This is the fixed axle of a conveyor roller, 20,000 a year, for damp docks. Positions run from mid-length, x to the right.

- Rails: inner faces at ±127 mm, 3 mm thick, hex holes 11.3 to 11.8 mm across flats. Frames may have spread 5 mm in total; the axle must stay in both rails.
- Two bearing rings, hex bore 11.35 mm, from 109.9 to 125.4 mm on each side. The axle slides in them and keeps them from turning.
- A washer, hex hole 11.5 mm, fitted from the left end, with its right face at -66.9 mm. A spring, 13.6 mm inside, lies round the axle between the left ring and the washer. It pushes the washer to the right with 16 to 37 N, and the axle must take that push.

At rest the axle sits centred, stopped by the right ring's inner face. A thumb pushes its right end in flush with the ring at 125.4 mm; the spring allows 24.6 mm of travel. Worst bending, with the load centred, is 8,600 N mm between the rings.

Hex bar of 11.11 mm across flats fits every bore and hole named, so the axle is sawn S235 bar with no machining along its length. At 292 mm it stands 20.6 mm out of each ring: enough to stay in a spread frame, and 4 mm short of the spring's travel, so it does go flush.

Both stops are staked from the bar itself. Two opposite corners are raised 1.2 mm at x = -66.9 mm to carry the washer, and again at 109.9 mm to meet the right ring. Their square faces overlap the ring's bore by about 1.1 mm. Each takes its metal from a dent 1.6 mm deep beside it, on the side away from the contact. Bending there is 8,600 / 128 = 67 MPa, well under the 235 MPa yield.

The ends are chamfered to 10.4 mm so that they find the rail holes. The bar is only oiled, so it can rust in time.

The model, in FreeCAD:

```python
"""Axle, modelled along z: z here is the brief's x, from mid-length to the right."""

import math

import FreeCAD as App
import Part
from FreeCAD import Vector

BETWEEN_FRAMES = 254
FRAME_GAP = 1.6
HUB_X = BETWEEN_FRAMES / 2 - FRAME_GAP
HUB_OUT = 5
HUB_IN = 10.5
TUBE_X = HUB_X - HUB_OUT
SPRING_L = 41.5
WASHER_T = 1.5
STOP_X = TUBE_X - HUB_IN
WASHER_X = SPRING_L - STOP_X
AXLE_AF = 11.11
AXLE_L = 292
AXLE_END_D = 10.4
EDGE = 0.3
CORNER_R = AXLE_AF / 2 / math.cos(math.radians(30))
DIMPLE_H = 1.2
DIMPLE_W = 3
DIMPLE_L = 2
DENT_L = 4.5
DENT_H = 1.6


def make_axle_bar():
    point = CORNER_R - AXLE_END_D / 2
    base = Vector(0, 0, -AXLE_L / 2)
    bar = Part.makeCylinder(CORNER_R + EDGE, AXLE_L, base)
    bar = bar.makeChamfer(point + EDGE, [e for e in bar.Edges if isinstance(e.Curve, Part.Circle)])
    corners = [
        base + Vector(CORNER_R * math.cos(math.radians(a)), CORNER_R * math.sin(math.radians(a)), 0)
        for a in range(0, 360, 60)
    ]
    hexagon = Part.Face(Part.makePolygon(corners + corners[:1]))
    return bar.common(hexagon.extrude(Vector(0, 0, AXLE_L)))


def make_pair(points, width):
    """Prisms on two opposite corners, from (x, z) points, centred across y."""
    outline = [Vector(x, -width / 2, z) for x, z in points]
    prism = Part.Face(Part.makePolygon(outline + outline[:1])).extrude(Vector(0, width, 0))
    return [prism, prism.mirror(Vector(0, 0, 0), Vector(1, 0, 0))]


axle = make_axle_bar()
# Two opposite corners are staked up at the washer's seat and at the stop
for z, back in ((WASHER_X + WASHER_T, 1), (STOP_X, -1)):
    foot, end = z + back * DIMPLE_L, z + back * (DIMPLE_L + DENT_L)
    dents = make_pair([(CORNER_R - DENT_H, foot), (CORNER_R, foot), (CORNER_R, end)], AXLE_AF)
    axle = axle.cut(dents)
    dimples = make_pair(
        [
            (CORNER_R - DENT_H, z),
            (CORNER_R + DIMPLE_H, z),
            (CORNER_R + DIMPLE_H, (z + foot) / 2),
            (CORNER_R - DENT_H, foot),
        ],
        DIMPLE_W,
    )
    axle = axle.fuse(dimples).removeSplitter()

result = axle
Part.show(result)
```
